- Covers the left front wheel of a clinic cart, so that feet, clothes and cables stay off it.
- Datum: floor z = 0; x forward, y outward from the cart's middle.
- Wheel: 125 mm, axis at x = 260, z = 62.5, tyre's outer side at y = 194. Its end screw reaches y = 209.5.
- Side panel, of ABS: flat here, at y = 204.5 at x = 308, z = 78, and 15.6° further out toward the rear; it leans in 0.6° with height. It is a service door and takes the dome with it.
- Front panel: starts at x = 308.4, curves inward, and stays on the cart.
- Both panels end at z = 78. No fixing may show.
- Room: y up to 300; clear of the floor.
- Knocks from feet, wet floors, disinfectant.
- One a cart, 150 a year.

The foot of this cover must fit one flat and one curved panel and run out to a thin edge on both. Its thickness therefore varies, which a formed sheet cannot give. I mould it in ABS V0, which can be cemented to the ABS side panel.

The bowl is 218 mm across and 62.5 mm high with a 2.5 mm wall. Its axis is turned 20° forward, since it straddles the corner between the panels. It reaches y = 268 and hangs to 15 mm above the floor, so it hides the wheel but for its foot. A full bowl hangs to 8 mm, which is too low: IEC 60601-1 asks a mobile cart of this weight, 70 kg, to cross a 10 mm sill, and a full bowl strikes such a sill before the tyre does. I cut it off below, so it clears the sill by 5 mm. The cut slopes up at 30° toward the wheel, since a level one has no draft and leaves a sharp lip inside.

Over the top and sides, a cove about 10 mm wide blends the bowl into the panels and ends in a 1 mm edge, so there is no deep corner to wipe. The foot leaves 0.18 mm for cement on the side panel. Over the front panel it only laps, 0.3 mm clear, so the door still opens. The bowl stops short of its widest section and leaves the mould freely.

CAD program (build123d, mm):

```python
"""Left dome.

The origin lies on the side panel's face, at x = 283, y = 211.1, z = 117 from the cart's datum.
Here x runs forward along the panel, y down and z out of it.
"""

import functools
import math
from build123d import *

CAP_WALL = 2.5
DRAFT = 1
HEM_Z = 78  # lower edge of the white panels
CEMENT = 0.18  # bond line under a dome
SEAM_X, SEAM_Y, SEAM_LEAN, FACET = 308, 204.5, 0.6, 15.6  # between side and front panel; y at the hem; angles
FRONT_TIP = [(78, 437), (440, 433), (802, 419)]  # z, x
FRONT_PLAN = [(0, 1), (0.39, 0.915), (0.72, 0.755), (0.93, 0.48), (1, 0)]  # shares of depth and half width
DOME_AT, DOME_YAW, DOME_R, DOME_H, DOME_RIM = (283, 195, 117), 20, 109, 67, 4.5
DOME_COVE, DOME_TOE, COVE_SPAN = 11, 1, 112  # its blend into the panels: width, edge, and degrees to each side of the top, where it has run out
DOME_LOW, LOW_SLOPE = 15, 30  # its lower edge over the floor, clear of a sill of 10; the cut rises toward the wheel, so that it is blunt and leaves the mould


def sin(angle):
    return math.sin(math.radians(angle))


def cos(angle):
    return math.cos(math.radians(angle))


def tan(angle):
    return math.tan(math.radians(angle))


def polar(radius, angle, z=0.0):
    return Vector(radius * cos(angle), radius * sin(angle), z)


def mirrored(point):
    return Vector(point.X, -point.Y, point.Z)


FACET_NORMAL = Vector(tan(FACET), 1, tan(SEAM_LEAN)).normalized()


def facet_y(x, z):
    return SEAM_Y - (z - HEM_Z) * tan(SEAM_LEAN) + (SEAM_X - x) * tan(FACET)


def front_tip(z):
    return sum(x * math.prod((z - w) / (v - w) for w, _ in FRONT_TIP if w != v) for v, x in FRONT_TIP)


def bow(half, heading, steps, inset):
    """Even points along a level, symmetric bow from its left end round to its right one."""
    curve = Edge.make_spline(half, [polar(1, heading), (0, -1, 0)], scale=False)
    points = [curve @ (k / steps) + (curve % (k / steps)).cross(Vector(0, 0, inset)) for k in range(steps + 1)]
    return points + [mirrored(p) for p in points[-2::-1]]


def front_curve(z, wall=0.0):
    return bow([Vector(SEAM_X + (front_tip(z) - SEAM_X) * a, facet_y(SEAM_X, z) * b, z) for a, b in FRONT_PLAN], -FACET, 12, wall)


@functools.cache
def front_body(wall=0.0):
    def section(z):
        points = front_curve(z, wall)
        left, right = points[0] - polar(30 + wall, -FACET), points[-1] - polar(30 + wall, FACET)
        return Wire([Edge.make_spline([left, *points, right]), Edge.make_line(right, left)])
    return Solid.make_loft([section(z) for z in (HEM_Z - 20 - wall, FRONT_TIP[1][0], FRONT_TIP[2][0] + 20 + wall)])


DOME = Plane((DOME_AT[0], facet_y(DOME_AT[0], DOME_AT[2]), DOME_AT[2]), Vector(1, -tan(FACET), 0), FACET_NORMAL)  # on the left facet
DOME_AXIS = Plane(DOME.location.inverse() * Plane(DOME_AT, (0, 0, -1), (sin(DOME_YAW), cos(DOME_YAW), 0)).location)


def bowl(wall=0.0):
    """In the dome's frame; it ends short of its equator, so that it leaves the mould."""
    rim = math.degrees(math.asin((DOME_RIM - wall / 5) / (DOME_H - wall)))
    arc = Edge.make_spline([((DOME_R - wall) * cos(a), 0, (DOME_H - wall) * sin(a)) for a in (rim + (90 - rim) * k / 16 for k in range(17))])
    section = Face(Wire([arc, *Wire.make_polygon([arc @ 1, (0, 0, (arc @ 0).Z), arc @ 0], False).edges()]))
    return Solid.revolve(section, 360, Axis.Z).moved(DOME_AXIS.location)


@functools.cache
def dome_seats():
    """The side and the front panel, in the dome's frame."""
    side = Solid.make_box(400, 400, 100, Plane((-400 + DOME.to_local_coords(Vector(SEAM_X, SEAM_Y, HEM_Z)).X, -200, CEMENT - 100)))
    return side, front_body(-0.3).split(Plane.YZ.offset(SEAM_X - 10)).moved(DOME.location.inverse())


@functools.cache
def dome_outside():
    """The bowl, with a cove lofted round its foot."""
    seats = [DOME_AXIS.to_local_coords(seat) for seat in dome_seats()]

    def section(angle, width):
        def on_bowl(z):
            return DOME_R * math.sqrt(1 - (z / DOME_H) ** 2)

        def seat(r):
            return max(p.Z for one in seats for p, _ in one.find_intersection_points(Axis(polar(r, angle, DOME_H), (0, 0, -1)))) + DOME_TOE

        low = seat(DOME_R - 2)
        out, high = on_bowl(low) + width - 1.5, low + width + 2
        top, corner, toe = polar(on_bowl(high) - 0.6, angle, high), polar(on_bowl(low) - 1.6, angle, low), polar(out, angle, seat(out))
        foot = [polar(r, angle, DOME_RIM - 1) for r in (out + (toe.Z - DOME_RIM + 1) * tan(8), DOME_R - 20)]
        return Wire([Edge.make_bezier(top, corner, toe), *Wire.make_polygon([toe, *foot, top], False).edges()])

    shares = [k / 8 for k in range(-8, 9)]
    cove = Solid.make_loft([section(180 + COVE_SPAN * t, 0.5 + DOME_COVE * (1 - t ** 10)) for t in shares]).split(Plane.XY.offset(DOME_RIM))
    return (bowl() + cove.moved(DOME_AXIS.location)).solid()


@functools.cache
def make_left_dome():
    """Its rim is cemented to the side panel, laps the front panel, and hangs free below them."""
    hem = Plane(DOME.to_local_coords(Vector(DOME_AT[0], DOME.origin.Y, HEM_Z - 0.5)), z_dir=(0, -cos(3 * DRAFT), -sin(3 * DRAFT)))
    down = DOME_AT[2] - DOME_LOW  # from the bowl's axis to its lower edge
    low = Plane(DOME_AXIS.location * Plane((down, 0, DOME_H * math.sqrt(1 - (down / DOME_R) ** 2)), z_dir=(-cos(LOW_SLOPE), 0, sin(LOW_SLOPE))).location)
    with BuildPart() as dome:
        add(dome_outside())
        add(bowl(CAP_WALL), mode=Mode.SUBTRACT)
        add([panel.split(hem) for panel in dome_seats()], mode=Mode.SUBTRACT)
        split(bisect_by=low)
    return dome.part


result = make_left_dome()
```
